A pool robot's lid is locked by a turn button that wet fingers can work: a quarter turn frees the lid, and the button must stay where it is left. It sits on a fixed stud of 5.8 mm diameter that rises 4.6 mm from a flat pad, between a rubber ring of 7 x 1.5 mm on the pad and a 9 mm washer on the stud's top. The lid's edge runs 12.7 mm ahead of the stud, and 18 mm ahead the lid has a rib, 24 mm wide and 2 mm thick, whose top is level with the pad and pushes up with 6 N when the robot is upside down. Sun, chlorine and 30,000 a year complete the task.

A small coloured part in the sun is moulded in ASA. It has a round head of 15 mm with an arm that reaches 21 mm, past the lid's rib. Turned by 90°, only the head's 7.5 mm points at the lid, whose edge is 12.7 mm away.

Head and arm are 3.4 mm thick. That leaves 1.2 mm for the rubber ring below them, so the 1.5 mm ring is squeezed by a fifth, pushes the button against the washer and gives the friction that holds it.

A foot under the arm's end reaches down to the lid's rib with 0.05 mm of play. Its flanks lean 30° from the vertical, so it rides onto the rib as the button turns. They also carry the foot's root 1.24 mm further out than its tip. With the tip at 20 mm from the stud's axis, the root would stand 0.26 mm past the arm's end, a ledge that catches in a mould parted at the arm's underside. So the tip ends at 19.6 mm and the root at 20.84 mm, inside the arm's end at 20.98 mm; the tip still covers the rib, which ends at 19 mm. At the edge of the head, 6 N has a lever of 10.5 mm; a section of 12.7 x 3.4 mm sees under 3 MPa.

On top, a fin 5 mm high gives wet fingers a hold.

The model, in CadQuery:

```python
"""Latch. A turn button; z = 0 is the flat pad, the stud's axis is at the origin and the lid lies toward -y."""

import math
import cadquery as cq


def slope(angle):
    return math.tan(math.radians(angle))


DRAFT = 1.0
LATCH_REACH = 21
LATCH_HIGH = 3.4
LATCH_RING = 1.2


def lean(depth, angle=DRAFT):
    return abs(depth) * slope(angle)


def level(z):
    return cq.Workplane("XY", origin=(0, 0, z))


def rib(x, y, root, tip, draft):
    """A drafted rib from height root to height tip, where it lies between the limits x and y."""
    long, wide = abs(x[1] - x[0]), abs(y[1] - y[0])
    grow = 2 * lean(tip - root, draft)
    return (
        level(root)
        .center(sum(x) / 2, sum(y) / 2)
        .rect(long + grow, wide + grow)
        .workplane(offset=tip - root)
        .rect(long, wide)
        .loft(ruled=True)
    )


outline = (
    cq.Sketch()
    .polygon([(-7.4, 0), (-4.5, -LATCH_REACH), (4.5, -LATCH_REACH), (7.4, 0), (-7.4, 0)])
    .vertices("<Y")
    .fillet(3.5)
    .reset()
    .circle(7.5)
    .clean()
)

bore = level(LATCH_RING).circle(6.15 / 2 + lean(LATCH_HIGH)).extrude(LATCH_HIGH, taper=DRAFT)

latch = (
    level(LATCH_RING)
    .placeSketch(outline)
    .extrude(LATCH_HIGH, taper=DRAFT)
    .union(rib((-1, 1), (1.5 - LATCH_REACH, -7), LATCH_RING + 1, LATCH_RING + LATCH_HIGH + 5, draft=2))
    # the foot, whose wider root stays within the arm's end
    .union(rib((-1, 1), (1.4 - LATCH_REACH, 5 - LATCH_REACH), LATCH_RING + 1, 0.05, draft=30))
    .cut(bore)
)

result = latch
```
